- Body of a hand-held control pendant for a welding machine. It hangs from a hand or stands loosely in a holder, with 2.5 mm of play at each side.
- Datum: the middle of its front panel, 150 × 220 mm, 1.5 mm thick.
- Panel screws: M4, 50 mm to each side at 98 mm above and below the middle. Two more, at mid-height, belong to separate side strips.
- Gasket: 15 mm wide, 2 mm thick when squeezed, its middle 12 mm inside the panel's edge.
- Switches reach 32 mm behind the panel's front; their wires need 30 mm more.
- Cable: M20 gland at the lower end, its nut 28 mm across corners.
- Handle: bridge type at the upper end, two M5 screws 94 mm apart.
- Drops, spatter and gloves.
- 40 a year.

Drops and spatter rule out a thin plastic box, and 40 a year rules out a mould. The case is folded from 1.5 mm DC01, with its corner seams welded tight.

It is 66 mm deep. Behind the switches 36 mm remains for wires. The gland's hole lies 24 mm from the back, so the cable enters beneath the switches' tails. The handle's holes lie at 36 mm, near mid-depth, so the pendant hangs almost straight.

The gasket covers the band from 4.5 to 19.5 mm inside the edge, so the upper and lower walls end in lips that reach 20 mm inward. The side walls have none: lips on all four would close the box round the brake's punch. Separate strips complete the land there.

Holes in lips and top wall take clinch nuts, since the sheet is too thin to tap.

The model, in build123d:

```python
"""Pendant case. The origin is the middle of its back, on the outside; y runs up to the handle, and z to the front panel, whose front lies at z = 69.5. Its corners are welded tight; its two folded lips and two welded ones give the face's gasket a closed land."""

from build123d import *

SHEET_T = 1.5
CLINCH_HOLE = {4: 5.4, 5: 6.4, 6: 8.7}
PENDANT_W = 150
PENDANT_H = 220
PENDANT_DEPTH = 66
PENDANT_LIP = 20
PENDANT_FOLDS = {**{side: (PENDANT_DEPTH, PENDANT_W - 2 * SHEET_T - 0.5, -PENDANT_LIP, PENDANT_W - 2 * SHEET_T - 0.5) for side in ("top", "bottom")},
                 **{side: (PENDANT_DEPTH, PENDANT_H - 2 * SHEET_T - 0.5) for side in ("left", "right")}}
PENDANT_GASKET_AT = 12
PENDANT_END_SCREWS = [(x, side * (PENDANT_H / 2 - PENDANT_GASKET_AT)) for x in (-50, 50) for side in (-1, 1)]
PENDANT_GLAND_Z = 24
HANDLE_SPAN = 94
HANDLE_Z = 36
UP = (Align.CENTER, Align.CENTER, Align.MIN)
SIDE_ANGLE = {"right": 0, "top": 90, "left": 180, "bottom": 270}


def flat_base(width, height, t, folds):
    """Left, bottom, right and top of what stays flat between the bends."""
    return [sign * (size / 2 - 2 * t * (side in folds)) for side, sign, size in (("left", -1, width), ("bottom", -1, height), ("right", 1, width), ("top", 1, height))]


def bend_span(width, height, t, folds, side):
    """Where that side's bend begins and ends, along the side."""
    left, bottom, right, top = flat_base(width, height, t, folds)
    start, end = {"right": (bottom, top), "top": (-right, -left), "left": (-top, -bottom), "bottom": (left, right)}[side]
    return max(start, -folds[side][1] / 2), min(end, folds[side][1] / 2)


def folded(width, height, t, folds):
    """Sheet on z = 0 with walls folded up, inside radius t. folds: side: (depth, length, lip outward or -lip inward, lip's length)."""
    left, bottom, right, top = flat_base(width, height, t, folds)
    with BuildPart() as sheet:
        with Locations(((left + right) / 2, (bottom + top) / 2)):
            Box(right - left, top - bottom, t, align=UP)
        for side, (depth, length, *lip) in folds.items():
            edge = (width if side in ("left", "right") else height) / 2
            across = Plane(Rot(0, 0, SIDE_ANGLE[side]) * Plane.XZ.location)
            start, end = bend_span(width, height, t, folds, side)
            with BuildSketch(across.offset(-end)):
                with Locations((edge - 2 * t, 2 * t)):
                    Circle(2 * t)
                    Circle(t, mode=Mode.SUBTRACT)
                    Rectangle(2 * t, 2 * t, align=(Align.MIN, Align.MAX), mode=Mode.INTERSECT)
            extrude(amount=end - start)
            with BuildSketch(across):
                with Locations((edge, 2 * t)):
                    Rectangle(t, depth - (4 if lip else 2) * t, align=(Align.MAX, Align.MIN))
            extrude(amount=length / 2, both=True)
            if lip:
                reach, lip_length = lip
                centre = edge + t if reach > 0 else edge - 2 * t
                with BuildSketch(across):
                    with Locations((centre, depth - 2 * t)):
                        Circle(2 * t)
                        Circle(t, mode=Mode.SUBTRACT)
                        Rectangle(2 * t, 2 * t, align=(Align.MAX if reach > 0 else Align.MIN, Align.MIN), mode=Mode.INTERSECT)
                    with Locations(((centre + edge + reach) / 2, depth - t / 2)):
                        Rectangle(abs(edge + reach - centre), t)
                extrude(amount=lip_length / 2, both=True)
    return sheet.part


def at(origin, z=(0, 0, 1), x=None):
    return Plane(origin, x_dir=x, z_dir=z).location


PENDANT_GLAND = at((0, -PENDANT_H / 2, PENDANT_GLAND_Z), (0, -1, 0))
PENDANT_HANDLE = at((0, PENDANT_H / 2, HANDLE_Z), (0, 1, 0), (1, 0, 0))
HANDLE_SCREWS = [(side * HANDLE_SPAN / 2, 0) for side in (-1, 1)]

with BuildPart() as case:
    add(folded(PENDANT_W, PENDANT_H, SHEET_T, PENDANT_FOLDS))
    with Locations(*[(x, y, PENDANT_DEPTH) for x, y in PENDANT_END_SCREWS]):
        Hole(CLINCH_HOLE[4] / 2, SHEET_T)
    with Locations(PENDANT_GLAND):
        Hole(20.5 / 2, SHEET_T)
    with Locations(*[PENDANT_HANDLE * Pos(place) for place in HANDLE_SCREWS]):
        Hole(CLINCH_HOLE[5] / 2, SHEET_T)

result = case.part
```
